Rain must be kept out of a wind turbine's front bearing, but a rubbing seal would cost torque when the rotor starts. This piece turns with the shaft and has to do the sealing.

Zero is the outer face of the 6206 bearing's inner ring, which is about 40 mm across. The shaft is 30.02 mm in diameter up to 10 mm, then steps down to 25 mm. The hub's boss bears on this piece at 14 mm, with a face 44 mm across. The fixed cover round it has a 47 mm bore from 0 to 3 mm and a 52 mm bore from 3 to 10 mm, where its nose ends, 61 mm across.

The hub's nut squeezes the whole stack with 42 kN. Speed is up to 800 rpm, and nobody will grease it on site. 1,500 a year.

With no rubbing allowed, the seal is a labyrinth: a narrow path with a step, filled with grease.

The sleeve follows the cover's bores with 0.3 mm of air all round, at 46.4 and 51.4 mm across, and with 1 mm of axial gap at the step. Two grooves in the larger land hold the grease. In front, a 62 mm flinger stands 1 mm off the cover's nose and overlaps its edge, so water is thrown off before it reaches the gap.

The clamp force passes through the heel. It is 40 mm across, to press on the inner ring alone, and 1 mm long, to hold the wider part off the bearing's seal. The ring's rounded corner leaves 32 to 40 mm across for contact, or 452 mm²; there the 42 kN give 93 MPa, which 304 bears.

Stainless steel needs no coating, so the narrow gaps stay as turned. The sleeve is turned from bar, bored to 30.06 mm to slide on, and faced to 14 mm.

The part in CadQuery (millimetres):

```python
"""Seal sleeve. z = 0 bears on the bearing's inner ring."""

import cadquery as cq

DEBURR = 0.3
FRONT_BEARING = (30, 62, 16)
FRONT_BEARING_X = 232
COVER_NOSE_X = 258
COVER_LIP_BORE = 47
HUB_SEAT_X = 262
SEAL_SLEEVE_X = FRONT_BEARING_X + FRONT_BEARING[2]
SEAL_SLEEVE_BORE, SEAL_SLEEVE_D, SEAL_SLEEVE_L = FRONT_BEARING[0] + 0.06, 40, HUB_SEAT_X - SEAL_SLEEVE_X
LABYRINTH_D, LABYRINTH_L, LABYRINTH_PLAY, LABYRINTH_END_PLAY = 52, 7, 0.6, 1
FLINGER_D, FLINGER_T = 62, 1.5
FLINGER_Z = COVER_NOSE_X - SEAL_SLEEVE_X + LABYRINTH_END_PLAY
GREASE_GROOVE_D, GREASE_GROOVE_W, GREASE_GROOVE_ZS = 47, 1.5, (5, 7.5)
HUB_BOSS_D = 46

bore, heel, flinger = SEAL_SLEEVE_BORE / 2, SEAL_SLEEVE_D / 2, FLINGER_D / 2
lip, land = ((d - LABYRINTH_PLAY) / 2 for d in (COVER_LIP_BORE, LABYRINTH_D))
step, front = FLINGER_Z - LABYRINTH_L, FLINGER_Z + FLINGER_T

sleeve = (
    cq.Workplane("XZ")
    .polyline([
        (bore + DEBURR, 0), (heel, 0), (heel, LABYRINTH_END_PLAY), (lip, LABYRINTH_END_PLAY), (lip, step), (land, step), (land, FLINGER_Z),
        (flinger, FLINGER_Z), (flinger, front), (HUB_BOSS_D / 2, SEAL_SLEEVE_L),
        (bore + DEBURR, SEAL_SLEEVE_L), (bore, SEAL_SLEEVE_L - DEBURR), (bore, DEBURR),
    ])
    .close()
    .revolve(360, (0, 0, 0), (0, 1, 0))
)
for z in GREASE_GROOVE_ZS:
    groove = (
        cq.Workplane("XY", origin=(0, 0, z))
        .circle(LABYRINTH_D / 2)
        .circle(GREASE_GROOVE_D / 2)
        .extrude(GREASE_GROOVE_W)
    )
    sleeve = sleeve.cut(groove)

result = sleeve
```
